- Two of these hold the rear eye of a linear actuator between them, inside a welded tower; 400 a year.
- Datum: the actuator's pin, 12 mm in diameter. x to the rear, z up, in mm.
- The eye is 30 wide and needs 1 mm of float.
- Steel to stand on: a cross tube whose top is at z −133, with its front face at x 45 and a corner radius of 8; and a vertical back plate whose front face is at x 150.
- The actuator pushes up to 10 kN and pulls up to 6 kN, shared by the pair.
- Its body, 56 mm across, begins 17 mm from the pin. It points forward and swings from 21° below level to 73° above.
- Poolside air.

A push of 5 kN on each lug goes rearward, and more and more downward as the actuator swings up, so it has to reach both the tube and the back plate. A flat triangle does that: 6 mm S235, laser-cut, with a 91 mm foot on the tube and a 128 mm edge on the back plate, both welded. The foot starts at x 59, on the flat of the tube and clear of its rounded corner.

Under the pin, 5,000 / (12 × 6) is 69 MPa, which is modest for this steel. The nose has a radius of 15 mm, 2 mm less than the distance at which the actuator's body begins. The lower edge slants back from the nose, so that the body still clears it by about 2 mm at its lowest angle.

The hole is 12.2 mm, to leave room for the zinc. Welding would pull two finished holes out of line, so both are drilled and reamed together afterwards.

The part in FreeCAD (millimetres):

```python
"""Foot lug, laid flat on z = 0: x is to the rear and y is up. The actuator's pin is at (FOOT_X, FOOT_Z), not at the origin."""

import math
import FreeCAD as App
import Part
from FreeCAD import Vector

ZINC = 0.2  # room in the chassis' pin holes, which keep their zinc
FOOT_X, FOOT_Z = -40, 273  # the actuator's pin
CLEVIS_D = 12
LUG_T = 6
LUG_R = 16
RAIL_H = 80
RAIL_Z = 100
CROSS_FROM = 5
RAIL_TOP = RAIL_Z + RAIL_H / 2
TOWER_BACK = 120
TOWER_BACK_T = 10


def polar(length, degrees):
    return Vector(length * math.cos(math.radians(degrees)), length * math.sin(math.radians(degrees)), 0)


def heading(v):
    return math.degrees(math.atan2(v.y, v.x))


def belt(circles):
    """The face inside a belt laid anticlockwise round circles (x, y, radius)."""
    centres, radii, normals = [Vector(x, y, 0) for x, y, r in circles], [c[2] for c in circles], []
    for k in range(len(circles)):
        ahead = (k + 1) % len(circles)
        step = centres[ahead] - centres[k]
        normals.append(heading(step) - math.degrees(math.acos((radii[k] - radii[ahead]) / step.Length)))
    edges = []
    for k, (centre, r) in enumerate(zip(centres, radii)):
        enter, leave, ahead = normals[k - 1], normals[k], (k + 1) % len(circles)
        if r:
            middle = enter + ((leave - enter) % 360) / 2
            edges.append(Part.Arc(*[centre + polar(r, a) for a in (enter, middle, leave)]).toShape())
        edges.append(Part.LineSegment(centre + polar(r, leave), centres[ahead] + polar(radii[ahead], leave)).toShape())
    return Part.Face(Part.Wire(edges))


def plate(face, thick, holes=()):
    """A flat piece on z = 0 with round holes (x, y, diameter)."""
    flat = face.extrude(Vector(0, 0, thick))
    for x, y, d in holes:
        flat = flat.cut(Part.makeCylinder(d / 2, thick + 2, Vector(x, y, -1)))
    return flat


back = TOWER_BACK - TOWER_BACK_T

result = plate(belt([(CROSS_FROM + 14, RAIL_TOP, 0), (back, RAIL_TOP, 0), (back, FOOT_Z - 5, 0), (FOOT_X, FOOT_Z, LUG_R - 1)]), LUG_T, [(FOOT_X, FOOT_Z, CLEVIS_D + ZINC)])
Part.show(result)
```
